Children should see the gears turning in our toy gearmotor, and build on top of it. Design the upper housing, 200,000 a year. Datum: centre of the unit's underside; x toward the output, z up.

It meets the base at z 9, within 32 x 32 mm, and its top face is at z 32, on a stud grid of 8 mm pitch (studs 4.85 x 1.7). The base has 1.2 mm pegs, 1 high, at (±14.5, ±14.5) on one diagonal, both signs alike. Four 1.7 x 16 screws come up at (±12.6, ±12.6), tips at z 20.5.

Four contact rivets with 3.0 mm shanks stand at (-12, ±4) and (-4, ±4). They grip 1.6 mm, including a 0.3 mm strip below, whose wire ends need room at (-12, ±8.2). The gear frame inside is 28.2 mm wide, its back at x 2.3, its top at z 30.65. A gear plate ahead of it, 20 mm wide and equally high, has its front at x 14.15. A 7 mm journal leaves at the front, z 9. The can inside may reach 100 C.

The cover must be clear and stand near a hot can. Polycarbonate does both, where clear styrenics would soften.

The roof is 1.3 mm, what the rivets' grip leaves beside the strip, and the walls are 1.5 mm. Inside, it clears the gear frame's top by 0.05 mm, and ribs stand behind the frame. The joint runs through the output axis, so half of the journal's opening is moulded here without a slide.

The screws pass freely up to z 15 and bite above 15.4, for about 5 mm. Thick corners would sink, so they are cored from above through hollow corner studs, down to z 23. Eight plain studs fill the rest of the grid, and the rivets take the other four places.

One peg hole is round, 1.25 mm. The other is a slot pointing at it, so small errors between the halves don't jam. The shank holes are 3.1 mm, and 0.4 mm recesses take the wire ends.

Polycarbonate cracks from sharp corners when a toy is dropped, so the inside corners between walls, posts and roof have a radius of 0.5 mm where the neighbours leave room. Seen from the front, the frame and the gear plate have corners rounded by 1 mm, which clear it.

The plate's front edge is square, and 0.5 mm would foul it by 0.13 mm. The front wall therefore has only 0.15 mm at the roof and at its two upright corners, which clears the plate by 0.02 mm at the tightest. Two places stay sharp: the ribs' front roots and their edges at the roof, as the frame stands close ahead of them, and the roof's edge at the back wall, as the strips end 0.1 mm from that wall. These and the front wall's corners are the likeliest to crack.

CAD program (FreeCAD, mm):

```python
"""Motor cover."""

import math

import FreeCAD as App
import Part
from FreeCAD import Vector

PITCH = 8
PLATE = 3.2
GAP = 0.1  # each side of a brick
WALL = 1.5
STUD_D, STUD_H = 4.85, 1.7  # 0.05 tight in the underside of the next brick
LEAD = 0.3  # lead-in chamfers
CORNER = 0.5  # the radius of an inside corner, as polycarbonate cracks from sharp ones
TIGHT_CORNER = 0.15  # and on the front wall, where the gear plate's square edge comes close
DRAFT = 0.6
LEAN = math.tan(math.radians(DRAFT))
HOLE_Z = 5.8
MOTOR_H = 10 * PLATE
OUTPUT_Z = PLATE + HOLE_Z
MOTOR_IN, MOTOR_ROOF = 2 * PITCH - GAP - WALL, 1.3
SCREW_XY = 12.6
CORNER_XY = 10.3
CASE_PEGS = [(14.5, 14.5), (-14.5, -14.5)]
CASE_HOLE, CASE_SLOT = 1.25, 1.75  # the first peg locates the cover; the second only clocks it, in a slot that points at the first
CAN_X = 2.3
SOCKET_D = 7
SHANK_HOLE = 3.1
STRIP_T = 0.3
STRIP_TAG = 4.2
TAG_W = 2.2
TAG_ROOM = 0.4
MOTOR_PAD = (-PITCH, 0)
BOX_WALL = 1.6


def cells(nx, ny):
    """The middles of a brick's grid cells."""
    return [((i + 0.5 - nx / 2) * PITCH, (j + 0.5 - ny / 2) * PITCH) for i in range(nx) for j in range(ny)]


def turned(points):
    """A round body from (radius, height) points."""
    profile = Part.makePolygon([Vector(r, 0, h) for r, h in points + points[:1]])
    return Part.Face(profile).revolve(Vector(0, 0, 0), Vector(0, 0, 1), 360)


def drafted(outline, z, high, taper=DRAFT):
    """A square-cornered outline, counterclockwise, raised with the mould's draft; its re-entrant corners become cones."""
    inset = high * math.tan(math.radians(taper))
    points = [Vector(x, y, z) for x, y in outline]
    count = len(points)
    inward = []
    for i, p in enumerate(points):
        way = (points[(i + 1) % count] - p).normalize()
        inward.append(Vector(-way.y, way.x, 0) * inset)

    faces, rim, tops = [Part.Face(Part.makePolygon(points + points[:1]))], [], []
    for i, p in enumerate(points):
        before, after = inward[i - 1], inward[i]
        top = p + Vector(0, 0, high)
        if before.cross(after).z > 0:
            tops.append((top + before + after, top + before + after))
        else:
            tops.append((top + before, top + after))
            faces.append(Part.makeLine(p, top + after).revolve(p, Vector(0, 0, 1), 90))
            middle = top + (before + after) * math.sqrt(0.5)
            rim.append(Part.Arc(top + before, middle, top + after).toShape())
    for i, p in enumerate(points):
        j = (i + 1) % count
        start, end = tops[i][1], tops[j][0]
        faces.append(Part.Face(Part.makePolygon([p, points[j], end, start, p])))
        rim.append(Part.makeLine(start, end))
    faces.append(Part.Face(Part.Wire(Part.sortEdges(rim)[0])))
    return Part.makeSolid(Part.makeShell(faces))


def stud():
    r = STUD_D / 2
    return turned([(0, 0), (r, 0), (r, STUD_H - LEAD), (r - LEAD, STUD_H), (0, STUD_H)])


def inside_corners(part, within):
    """The sharp edges at which two faces of the room meet in a hollow, and whose middles pass the test."""
    edges = []
    for edge in part.Edges:
        at = edge.CenterOfMass
        out = max(abs(at.x), abs(at.y))
        at_roof = at.z > MOTOR_H - MOTOR_ROOF - 0.01
        if at.z > OUTPUT_Z + SOCKET_D and out < MOTOR_IN and (at_roof or out > MOTOR_IN - CORNER) and within(at):
            edges.append(edge)
    return edges


def block(nx, ny, z, high):
    x, y = nx * PITCH / 2 - GAP, ny * PITCH / 2 - GAP
    return drafted([(-x, -y), (x, -y), (x, y), (-x, y)], z, high)


def motor_corners():
    return [(a * SCREW_XY, b * SCREW_XY) for a in (-1, 1) for b in (-1, 1)]


def motor_room(z, deep):
    """The inside of a case half, less its corner posts and the ribs behind the gear frame."""
    rib_x0, rib_x1 = CAN_X - 0.82 - 0.6, CAN_X - 0.82 + 0.6
    rib_y = MOTOR_IN - 1.6
    half = [
        (MOTOR_IN, CORNER_XY),
        (CORNER_XY, CORNER_XY),
        (CORNER_XY, MOTOR_IN),
        (rib_x1, MOTOR_IN),
        (rib_x1, rib_y),
        (rib_x0, rib_y),
        (rib_x0, MOTOR_IN),
        (-CORNER_XY, MOTOR_IN),
        (-CORNER_XY, CORNER_XY),
        (-MOTOR_IN, CORNER_XY),
    ]
    return drafted(half + [(x, -y) for x, y in reversed(half)], z, deep, taper=0.5)


def contact_places(pad):
    return [(pad[0] + x, pad[1] + y) for x, y in cells(2, 2)]


def pad_holes(pad, top):
    """What a contact pad takes from a roof: the rivets' holes, and room behind the tags."""
    high = 2 * BOX_WALL + 0.2
    holes = [Part.makeCylinder(SHANK_HOLE / 2, high, Vector(x, y, top - high / 2)) for x, y in contact_places(pad)]
    high = STRIP_T + 2 * TAG_ROOM
    z = top - MOTOR_ROOF - STRIP_T / 2 - high / 2
    for way in (-1, 1):
        at = Vector(pad[0] - PITCH / 2, pad[1] + way * (PITCH / 2 + STRIP_TAG), z)
        holes.append(Part.makeCylinder(TAG_W / 2, high, at))
    return holes


def at_front(at):
    """Whether an edge with this middle lies on the front wall, close ahead of the gear plate."""
    return at.x > MOTOR_IN - CORNER


def has_room(at):
    """Whether the neighbours leave room for the full radius at an edge with this middle."""
    at_strips = at.x < -PITCH and abs(at.y) < PITCH
    at_frame = 0 < at.x < CAN_X and (at.x > 1 or at.z > MOTOR_H - MOTOR_ROOF - GAP)  # the ribs' edges, but for their rear roots
    return not (at_front(at) or at_strips or at_frame)


def peg_slot(r, z):
    """The outline of the second peg's slot, with ends of radius r."""
    x = (CASE_SLOT - CASE_HOLE) / 2
    wire = Part.Wire([
        Part.LineSegment(Vector(-x, -r, 0), Vector(x, -r, 0)).toShape(),
        Part.Arc(Vector(x, -r, 0), Vector(x + r, 0, 0), Vector(x, r, 0)).toShape(),
        Part.LineSegment(Vector(x, r, 0), Vector(-x, r, 0)).toShape(),
        Part.Arc(Vector(-x, r, 0), Vector(-x - r, 0, 0), Vector(-x, -r, 0)).toShape(),
    ])
    wire.Placement = App.Placement(Vector(*CASE_PEGS[1], z), App.Rotation(Vector(0, 0, 1), 45))
    return wire


corners = [(x, y) for x, y in cells(4, 4) if abs(x) == abs(y) > PITCH]

piece = block(4, 4, OUTPUT_Z, MOTOR_H - OUTPUT_Z)
piece = piece.cut(motor_room(OUTPUT_Z, MOTOR_H - MOTOR_ROOF - OUTPUT_Z))
socket = Part.makeCylinder(SOCKET_D / 2 + 0.2, 4, Vector(MOTOR_IN - 2, 0, OUTPUT_Z), Vector(1, 0, 0))
piece = piece.cut(socket).removeSplitter()
piece = piece.makeFillet(CORNER, inside_corners(piece, has_room))
piece = piece.makeFillet(TIGHT_CORNER, inside_corners(piece, at_front))

peg_r, peg_deep = CASE_HOLE / 2, 1.2
peg_end = peg_r - LEAN * peg_deep
holes = [
    Part.makeCone(peg_r, peg_end, peg_deep, Vector(*CASE_PEGS[0], OUTPUT_Z)),
    Part.makeLoft([peg_slot(peg_r, OUTPUT_Z), peg_slot(peg_end, OUTPUT_Z + peg_deep)], True, True),
]
z = OUTPUT_Z
screw_hole = turned([(0, z), (1.08, z), (1, z + 6), (0.7, z + 6.4), (0.65, z + 12.5), (0, z + 12.5)])
holes += [screw_hole.translated(Vector(x, y, 0)) for x, y in motor_corners()]

studs = [stud().translated(Vector(x, y, MOTOR_H)) for x, y in cells(4, 4) if (x, y) not in contact_places(MOTOR_PAD)]
piece = piece.multiFuse(studs).removeSplitter()

bore_deep = STUD_H + 9
for x, y in corners:
    holes.append(Part.makeCone(1.2 - LEAN * bore_deep, 1.2, bore_deep, Vector(x, y, MOTOR_H - 9)))
holes += pad_holes(MOTOR_PAD, MOTOR_H)
for hole in holes:
    piece = piece.cut(hole)

result = piece.removeSplitter()
Part.show(result)
```
